When a crawler turns, its chain tries to climb sideways off the bottom rollers, and this part holds it in at mid-length, one on each side of a track. Heights are from the underside of the frame's sole, distances across from the track's middle, lengths from a roller's axis. The chain's pins end at 64 mm across, 131 mm down. Roller brackets reach 117 mm across and 76 mm down, and the axle ends reach 118 mm across. Two feet, 15 mm thick, lie under the sole from 68 to 122 mm each way along, and end at 124 mm across; two 10 mm gussets stand at 75 mm each way and reach in to 82 mm across. The chain pushes with up to 15 kN. Make 400 a year, for use in mud and stones.

The guide has to pass outside the roller bracket and then come in under it to the pins. A bent skirt does this in one piece, so I laser-cut 10 mm S355 and give it a single bend.

The inner face hangs at 124 mm across, 6 mm clear of the axle's end. It is straight for 70 mm, then turns in by 50° on a 22 mm inside radius, round the bracket's lower end. The 60 mm lip ends at 70 mm across, level with the pins and 6 mm from them, so the chain is caught before it has moved far.

The gussets support the lip to within about 15 mm of its tip. Of 15 kN sideways, 9.6 kN acts square to the lip. If one pin brings it all midway between the gussets, the lip, taken as a 140 mm beam, sees about 340 MPa. That is just under yield, before the bend above it helps. The top is 268 mm long to take both feet. The lip needs only 180 mm to cover the gussets.

If the lip's ends were square, a pin that comes along more than 6 mm too far out would butt against the end instead of sliding in, and could jam the chain or tear at the guide. So I cut off both lower corners of the lip in the blank, 25 mm along and 15 mm up the lip. The ends start about 18 mm from the pins, and the lip still covers the gussets, with 6 mm to spare below them.

The part in FreeCAD (millimetres):

```python
"""Chain guide."""

import FreeCAD as App
import Part
from FreeCAD import Vector
from math import cos, radians, sin

CHAIN_GUIDE_DROP = 70
CHAIN_GUIDE_L, CHAIN_GUIDE_TIP, CHAIN_GUIDE_T, CHAIN_GUIDE_R, CHAIN_GUIDE_Y, CHAIN_GUIDE_LIP, CHAIN_GUIDE_ANGLE = 268, 180, 10, 22, 134, 60, 50
GUIDE_FOOT_T = 15
CHAIN_GUIDE_LEAD_IN = (25, 15)  # off the lip's lower corners, along and up the lip, so that a stray pin slides in


def guide_line(drop, out=0):
    """Across a chain guide, so far out from its inner face: top edge, start, middle and end of the bend, tip. The sole is at z = 0."""
    a, r, centre = radians(CHAIN_GUIDE_ANGLE), CHAIN_GUIDE_R + out, CHAIN_GUIDE_Y - CHAIN_GUIDE_T - CHAIN_GUIDE_R
    start, middle, end = [Vector(0, centre + r * cos(t), -drop - r * sin(t)) for t in (0, a / 2, a)]
    return Vector(0, centre + r, 0), start, middle, end, end - Vector(0, sin(a), cos(a)) * CHAIN_GUIDE_LIP


drop = CHAIN_GUIDE_DROP

inner, outer, half, tip = guide_line(drop), guide_line(drop, CHAIN_GUIDE_T), CHAIN_GUIDE_L / 2, CHAIN_GUIDE_TIP / 2
profile = Part.Wire([
    Part.LineSegment(inner[0], outer[0]).toShape(),
    Part.LineSegment(outer[0], outer[1]).toShape(),
    Part.Arc(outer[1], outer[2], outer[3]).toShape(),
    Part.LineSegment(outer[3], outer[4]).toShape(),
    Part.LineSegment(outer[4], inner[4]).toShape(),
    Part.LineSegment(inner[4], inner[3]).toShape(),
    Part.Arc(inner[3], inner[2], inner[1]).toShape(),
    Part.LineSegment(inner[1], inner[0]).toShape(),
])
profile.translate(Vector(-half, 0, 0))
guide = Part.Face(profile).extrude(Vector(CHAIN_GUIDE_L, 0, 0))

outline = [(half, 0), (-half, 0), (-half, -GUIDE_FOOT_T), (-tip, -drop), (-tip, -half - drop), (tip, -half - drop), (tip, -drop), (half, -GUIDE_FOOT_T), (half, 0)]
front = Part.Face(Part.makePolygon([Vector(x, 0, z) for x, z in outline]))
guide = guide.common(front.extrude(Vector(0, CHAIN_GUIDE_Y + CHAIN_GUIDE_T, 0)))

a, (along, up) = radians(CHAIN_GUIDE_ANGLE), CHAIN_GUIDE_LEAD_IN
up_lip, through = Vector(0, sin(a), cos(a)), Vector(0, -cos(a), sin(a)) * (2 * CHAIN_GUIDE_T)
for way in (-1, 1):
    corner = inner[4] + Vector(way * tip, 0, 0) - through
    points = [corner - Vector(way * along, 0, 0), corner, corner + up_lip * up]
    lead_in = Part.Face(Part.makePolygon(points + points[:1]))
    guide = guide.cut(lead_in.extrude(through * 2))

result = guide.removeSplitter()
Part.show(result)
```
